A low-slung robot chassis needs its castors held higher than its floor plate. The castor's 60 x 60 mm top plate, with four 6.5 mm holes on a 45 mm square for M6 screws from below, must sit 47 mm above the plate's upper face, centred over a round opening of 116 mm, and the wheel below it swings a circle 110 mm across. The floor plate offers four M5 threads at ±69 mm across and ±16 mm along the direction of travel from the castor's centre; one castor may carry 200 N and is pushed rearward by about 175 N at a door sill, and 800 mounts are needed a year.

The castor has to turn freely under its support, which leaves a bridge with a foot on each side. I bend it from 4 mm mild steel, laser cut and zinc plated: no tool is needed beyond the press brake and a drill jig for the feet.

The legs stand 113 mm apart inside, just clear of the swing. They are to the left and right of the wheel, so a sill's push runs along their 62 mm width and not across their thickness.

With 200 N in the middle of about 117 mm, the top sees 5.9 N m, or 35 MPa. Clinch nuts in the top take the castor's M6 screws, as nobody can hold a nut there once the robot is built.

The feet end at 75 mm. Their M5 screws need cap heads of 8.5 mm, which just clear the bend's 4 mm radius. The 5.5 mm holes for them start only 1.75 mm beyond that bend, where about 8 mm is usual, and would be pulled oval if they were laser cut in the flat sheet. So they are drilled in the jig after bending and before plating, which also keeps them 138 mm apart across four bends.

The model, in build123d:

```python
"""Castor mount."""

from build123d import *

def grid(x, y, centre=(0, 0)):
    return [(centre[0] + i * x, centre[1] + j * y) for i in (1, -1) for j in (-1, 1)]


SIDES = (1, -1)  # left, right
CLEAR = {3: 3.4, 4: 4.5, 5: 5.5, 6: 6.6, 8: 9}
CLINCH_HOLE = {3: 4.2, 4: 5.4, 6: 8.7}
PLATE_Z, PLATE_T = 32, 6
FLOOR = PLATE_Z + PLATE_T
CASTOR_H = 85
CASTOR_BOLTS = 45
MOUNT_T, MOUNT_W, MOUNT_SPAN, MOUNT_HALF, MOUNT_SCREW, MOUNT_R = 4, 62, 113, 75, (69, 16), 8


def bent(points, t, r=None):
    """The section of a bent sheet along its middle line, with inner radius r."""
    r, line = r or t, [Vector(*p) for p in points]
    ways = [(b - a).normalized() for a, b in zip(line, line[1:])]
    sides, corners = ([], []), []
    for p, a, b in zip(line, [ways[0], *ways], [*ways, ways[-1]]):
        out = Vector(-a.Y - b.Y, a.X + b.X) / (1 + a.dot(b)) * (t / 2)
        for side, sign in zip(sides, SIDES):
            side.append(p + out * sign)
            if (a - b).length > 1e-9:
                corners.append((side[-1], r if sign * a.cross(b).Z > 0 else r + t))
    with BuildSketch() as section:
        Polygon(*sides[1], *sides[0][::-1], align=None)
        for corner, radius in corners:
            fillet(section.vertices().sort_by_distance(corner)[0], radius)
    return section.sketch


def hat(half, span, height, t):
    """The section of a bridge with two feet; span and height are inside."""
    leg = span / 2 + t / 2
    return bent([(-half, t / 2), (-leg, t / 2), (-leg, height + t / 2), (leg, height + t / 2), (leg, t / 2), (half, t / 2)], t)


with BuildPart() as mount:
    extrude(Plane.XZ * hat(MOUNT_HALF, MOUNT_SPAN, CASTOR_H - FLOOR, MOUNT_T), MOUNT_W / 2, both=True)
    fillet([e for k in (0, -1) for e in mount.edges().filter_by(Axis.Z).group_by(Axis.X)[k]], MOUNT_R)
    with Locations(*grid(*MOUNT_SCREW)):
        Hole(CLEAR[5] / 2)
    with GridLocations(CASTOR_BOLTS, CASTOR_BOLTS, 2, 2):
        Hole(CLINCH_HOLE[6] / 2)

result = mount.part
```
